Each upright of a two-axis test turntable stands on a pad at one end of the base. Design that pad; we need 24 a year.

Datum: the pad's centre, x across the pad and outboard, y along it.

- Below: a flat steel deck, 12.7 thick, to which the pad is joined for good.
- Above: the upright's foot plate, 174 x 906, held by eight M16 screws at x ±67, y ±243 and ±412. They reach 17 mm into the pad.
- Two 10 mm dowels at x -67, y ±330 place the upright, 15 deep.
- The top may lie up to 40 mm above the deck.

The upright presses with about 6.5 kN, and a brake can add 600 N m about x. The top face decides how true the upright stands, so it must be flat after all joining is done. Dry indoor air.

Load is no problem here: 600 N m across screws 824 apart is 730 N, against 6.5 kN of weight. Flatness and good threads decide the shape.

I use S235 plate because it welds to the deck without trouble. It is cut from 38.1 stock, welded on, stress relieved, and only then milled to 35 and drilled, so welding can't warp the finished face.

The thickness follows from the blind M16 holes. 22 mm of thread, 5 of run-out and 4 of drill point make 31, which leaves about 4 mm of floor. The dowel holes are reamed 15 deep in the same clamping as the threads.

The outline matches the foot plate, 174 x 906. A window of 76 x 760 leaves lands 49 wide along the sides and 73 at the ends. The upright then bears near its edges, where the screws are, and there is less face to mill. The M16 threads keep 12 mm of steel to the outer edge.

CAD program (CadQuery, mm):

```python
"""Pad."""

import math
import cadquery as cq

BASE_W = 906
PAD_W = 174
PAD_T = 35
PAD_WINDOW = (76, 760, 30)
SOLE_SCREW_X, SOLE_SCREW_Y, SOLE_DOWEL_Y = 67, (243, 412), 330
COARSE = {3: 0.5, 4: 0.7, 5: 0.8, 6: 1, 8: 1.25, 10: 1.5, 12: 1.75, 16: 2, 20: 2.5}
LEAD_IN = 0.5
DOWEL_D = 10


def point(d):
    return d / 2 / math.tan(math.radians(59))


def tapped(d, depth):
    """Threads are drawn at the major diameter."""
    pitch = COARSE[d]
    core = round(d - pitch + 0.01, 1)
    drilled = depth + 2.5 * pitch
    return half_section([(0, 0), (d / 2, 0), (d / 2, -depth), (core / 2, -depth), (core / 2, -drilled), (0, -drilled - point(core))])


def reamed(d, depth):
    r = d / 2
    drilled = depth + 1.5
    return half_section([(0, 0), (r + LEAD_IN, 0), (r, -LEAD_IN), (r, -drilled), (0, -drilled - point(d - 0.2))])


def half_section(points):
    return cq.Workplane("XZ").polyline(points).close().revolve(360, (0, 0, 0), (0, 1, 0))


def places(hole, spots):
    return cq.Workplane("XY", origin=(0, 0, PAD_T)).pushPoints(spots).eachpoint(lambda at: hole.val().moved(at))


SOLE_SCREWS = [(x, s * y) for x in (-SOLE_SCREW_X, SOLE_SCREW_X) for y in SOLE_SCREW_Y for s in (-1, 1)]
SOLE_DOWELS = [(-SOLE_SCREW_X, -SOLE_DOWEL_Y), (-SOLE_SCREW_X, SOLE_DOWEL_Y)]

window_w, window_l, window_r = PAD_WINDOW
window = cq.Workplane("XY").rect(window_w, window_l).extrude(PAD_T).edges("|Z").fillet(window_r)

result = (
    cq.Workplane("XY")
    .rect(PAD_W, BASE_W)
    .extrude(PAD_T)
    .edges("|Z")
    .fillet(6)
    .cut(window)
    .cut(places(tapped(16, 22), SOLE_SCREWS))
    .cut(places(reamed(DOWEL_D, 15), SOLE_DOWELS))
)
```
